Design the lid of a chip test socket, 3,000 a year. It carries the pressure pad and the latch. Datum: board's top under the chip's centre; y back, z up, lid shut.

- Base: top z 7.5; 1.5 hinge shaft at y 19.5, z 10.4, knuckles from |x| 11.1. At 105° the lid rests on faces pointing at the shaft, 52° below horizontal, 2.55 to 3.69 out. Overtravel at y -18: 0.4 at most.
- Pad: 20 square, z 9 to 10.6; boss 13.7 x 9.6 up to z 16.3; tilts 3°. Pin 1.5 x 22 at z 13.5, its last 2.5 knurled to 1.58.
- Latch: 16.3 wide; 1.5 shaft at y -19.5, z 12.5; leg's back y -20.4; tab edge y -11.4, z 15.5, drops 2.5. Its spring, 3 across, stands at y -14.2 from z 10.3.
- Lid spring: 2.85 coil on the hinge, 6 mm leg forward.

Loads: 80 N up on the pin, 50 N down on the nose, 30 N on the open edge.

So many seats in one light piece point to an injection moulding, in stiff PPS-GF40. The plate is 36 mm wide and 8 mm thick, cored from both faces to roofs of about 2 mm with ribs between.

Two lugs fit between the knuckles with 0.25 mm of play a side. A notch in the back of each forms a flat heel that meets the base at 105°. The pad's boss passes through a 14 x 10 mm window, and a ceiling at z 11.2 limits the tilt to 3.4°. The pin's bore steps from 1.2 to 1.51, 1.53 and 1.8 mm: it stops the plain end and lets only the knurl bite.

In front, a recess with its floor at z 13 stops the tab after 2.5 mm. A fork carries the latch shaft, and a tongue stops the leg at y -20.4. Two 2.4 mm studs stand 0.35 mm above the base and take the 50 N push. Two slides form the heels and the bores.

The model, in build123d:

```python
"""Lid."""

from math import atan2, degrees, radians, tan
from build123d import *

DRAFT, BORE_DRAFT = 1, 0.6
SLOPE = tan(radians(DRAFT))
PLAY = 0.25  # between mouldings
ROOT_R = 0.4  # in hidden inside corners
SOCKET_W = 36
BORE = 1.6
SHAFT_D = BORE - 0.1
SHAFT_L = 39.4
PIN_L = 22
KNURL_D = SHAFT_D + 0.08
PIN_BORE = [(1.2, -SOCKET_W), (SHAFT_D + 0.01, -PIN_L / 2), (KNURL_D - 0.05, 0), (1.8, PIN_L / 2)]
HINGE_Y, HINGE_Z = 19.5, 10.4
LATCH_Y, LATCH_Z = -HINGE_Y, 12.5
PIN_Z = 13.5
BASE_Y, BASE_Z = (-19.5, 21.9), (0.5, 7.5)
KNUCKLE_X = (11.1, 17.85)
CATCH_Y = LATCH_Y - 0.6
WELL_W = 8
LID_Y, LID_Z, LID_NOSE_R = (-21.8, 17.1), (9, 17), 1.5
LID_OPEN = 105
LUG_R, LUG_X = 2.4, (5, KNUCKLE_X[0] - PLAY)
LUG_POCKET, LUG_POCKET_Z = ((6.6, 9.3), (17.2, 20.6)), 14
HEEL_Y = BASE_Y[1] - (BASE_Z[1] - BASE_Z[0]) * SLOPE
HEEL_ANGLE = degrees(atan2(BASE_Z[1] - HINGE_Z, HEEL_Y - HINGE_Y))  # the open lid's stop faces point at the hinge
POCKET_X, RIB_W, POCKET_Y, POCKET_Z = (11.1, 16.6), 4, (-18, 15.2), 13
POCKET_TOE = ((10.1, POCKET_X[0]), (POCKET_Y[0], -11.7))
REAR_POCKET_W, REAR_POCKET_Y = 18.2, 11.1
ROOF_W, ROOF_RISE = 25, 0.4
LABEL_W, LABEL_Y, LABEL_DEPTH = 17, (5.6, 8.1), 0.15
WINDOW = (14, 10)
RECESS_W, RECESS_Y, FORK_Y = 16.8, -6.2, -16.8
TONGUE_W, TONGUE_T = 11, 2
PAD_ROOM, CEILING_Z = 21.4, 11.2  # the ceiling limits the pad's tilt
UNDER_POCKET = ((12.8, 16.2), (RIB_W / 2, 15))
LID_CORE_Z, LID_CORE_REAR, LID_CORE_SIDE = 15, (6.5, 9.6), ((8.4, 9.8), (2.5, 6.5))
STOP_D, STOP_X, STOP_Y, OVERTRAVEL = 2.4, 15.5, -18, 0.35
LEG_Y = (-22, CATCH_Y - 0.3)
COIL_WIRE = 0.45
COIL_R = 1.2
COIL_LEG = 6
COIL_OUT = COIL_R + COIL_WIRE / 2
SPRING_Y, SPRING_Z, SPRING_SEAT = -14.2, (10.3, 16.1), 3.4


def centred(width):
    return -width / 2, width / 2


def patch(xs, ys, mode=Mode.ADD):
    """A rectangle in the open sketch, from its x and y limits."""
    with Locations((sum(xs) / 2, sum(ys) / 2)):
        Rectangle(xs[1] - xs[0], ys[1] - ys[0], mode=mode)


def level(z):
    return Plane.XY.offset(z)


def cross_bore(y, z, diameter=BORE, xs=centred(SHAFT_L)):
    with Locations((sum(xs) / 2, y, z)):
        Cylinder(diameter / 2, xs[1] - xs[0], rotation=(0, 90, 0), mode=Mode.SUBTRACT)


bottom, top = LID_Z
with BuildPart() as lid:
    # hinge lugs; a notch in the back of each is the heel that stops the open lid
    with BuildSketch(level(HINGE_Z)):
        patch(LUG_X, (POCKET_Y[1], HINGE_Y + LUG_R))
        mirror(about=Plane.YZ)
    extrude(amount=top - HINGE_Z, taper=DRAFT)
    with BuildSketch(Plane.YZ.offset(LUG_X[0]), Plane.YZ.offset(-LUG_X[1])):
        with Locations((HINGE_Y, HINGE_Z)):
            Circle(LUG_R)
        patch((POCKET_Y[1], HINGE_Y), (bottom, HINGE_Z))
        patch((0, SOCKET_W), (HINGE_Z, top), mode=Mode.SUBTRACT)
    extrude(amount=LUG_X[1] - LUG_X[0])
    with BuildSketch(Plane.YZ), Locations((HINGE_Y, HINGE_Z)):
        heel = tan(radians(HEEL_ANGLE + LID_OPEN))
        Polygon((0, 0), (2 * LUG_R, 0), (2 * LUG_R, 2 * LUG_R * heel), align=None)
        Circle(LUG_R, mode=Mode.SUBTRACT)
    extrude(amount=SOCKET_W / 2, both=True, mode=Mode.SUBTRACT)

    # plate with a rounded nose
    with BuildSketch(level(bottom)):
        patch(centred(SOCKET_W), LID_Y)
    extrude(amount=top - bottom, taper=BORE_DRAFT)
    fillet(lid.edges().group_by(Axis.Z)[-1].sort_by(Axis.Y)[0], LID_NOSE_R)

    # pockets between the ribs; the roof over the pad stands a little proud of their floors
    with BuildSketch(level(top)):
        patch(POCKET_X, (RIB_W / 2, POCKET_Y[1]))
        patch(POCKET_X, (POCKET_Y[0], -RIB_W / 2))
        patch(*POCKET_TOE)
        mirror(about=Plane.YZ)
        patch(centred(REAR_POCKET_W), (REAR_POCKET_Y, POCKET_Y[1]))
    extrude(amount=POCKET_Z - top, taper=DRAFT, mode=Mode.SUBTRACT)
    with BuildSketch(level(POCKET_Z)):
        Rectangle(ROOF_W, ROOF_W)
    extrude(amount=ROOF_RISE)
    with BuildSketch(level(top)):
        patch(*LUG_POCKET)
        mirror(about=Plane.YZ)
    extrude(amount=LUG_POCKET_Z - top, taper=DRAFT, mode=Mode.SUBTRACT)
    with BuildSketch(level(top)):
        patch(centred(LABEL_W), LABEL_Y)
    extrude(amount=-LABEL_DEPTH, mode=Mode.SUBTRACT)

    # recess and fork for the latch, and its spring's seat
    for end, floor in ((RECESS_Y, POCKET_Z), (FORK_Y, bottom)):
        with BuildSketch(level(top)):
            patch(centred(RECESS_W), (LID_Y[0] - 1, end))
        extrude(amount=floor - top, taper=BORE_DRAFT, mode=Mode.SUBTRACT)
    with Locations((0, SPRING_Y, POCKET_Z)):
        Hole(SPRING_SEAT / 2, POCKET_Z - SPRING_Z[0])

    # the spring holds the latch's leg against this tongue
    with BuildSketch(level(bottom)):
        patch(centred(TONGUE_W), (LEG_Y[1], FORK_Y + PLAY))
    extrude(amount=TONGUE_T)

    # underside: room and window for the pad, side pockets, and a channel for the lid spring's leg
    with BuildSketch(level(bottom)):
        patch(*UNDER_POCKET)
        mirror(about=Plane.YZ)
        mirror(about=Plane.XZ)
        Rectangle(PAD_ROOM, PAD_ROOM)
    extrude(amount=CEILING_Z - bottom, taper=DRAFT, mode=Mode.SUBTRACT)
    fillet(lid.edges(Select.LAST).group_by(Axis.Z)[-1], ROOT_R)
    with BuildSketch(level(top)):
        Rectangle(*WINDOW)
    extrude(amount=CEILING_Z - top, taper=-BORE_DRAFT, mode=Mode.SUBTRACT)
    with BuildSketch(level(bottom)):
        patch(centred(WELL_W), (HINGE_Y - COIL_LEG - 1, HINGE_Y))
    extrude(amount=HINGE_Z + COIL_OUT - bottom, taper=DRAFT, mode=Mode.SUBTRACT)

    # coring round the window, and two overtravel stops
    with BuildSketch(level(CEILING_Z)):
        patch(*LID_CORE_SIDE)
        patch(LID_CORE_SIDE[0], (-WINDOW[1] / 2, -LID_CORE_SIDE[1][0]))
        patch((0, LID_CORE_SIDE[0][1]), LID_CORE_REAR)
        mirror(about=Plane.YZ)
    extrude(amount=LID_CORE_Z - CEILING_Z, taper=DRAFT, mode=Mode.SUBTRACT)
    with BuildSketch(level(bottom)):
        with Locations((-STOP_X, STOP_Y), (STOP_X, STOP_Y)):
            Circle(STOP_D / 2)
    extrude(amount=BASE_Z[1] + OVERTRAVEL - bottom)

    # bores for the two shafts and the pad pin
    cross_bore(HINGE_Y, HINGE_Z)
    cross_bore(LATCH_Y, LATCH_Z)
    for diameter, start in PIN_BORE:
        cross_bore(0, PIN_Z, diameter, (start, SOCKET_W))

result = lid.part
```
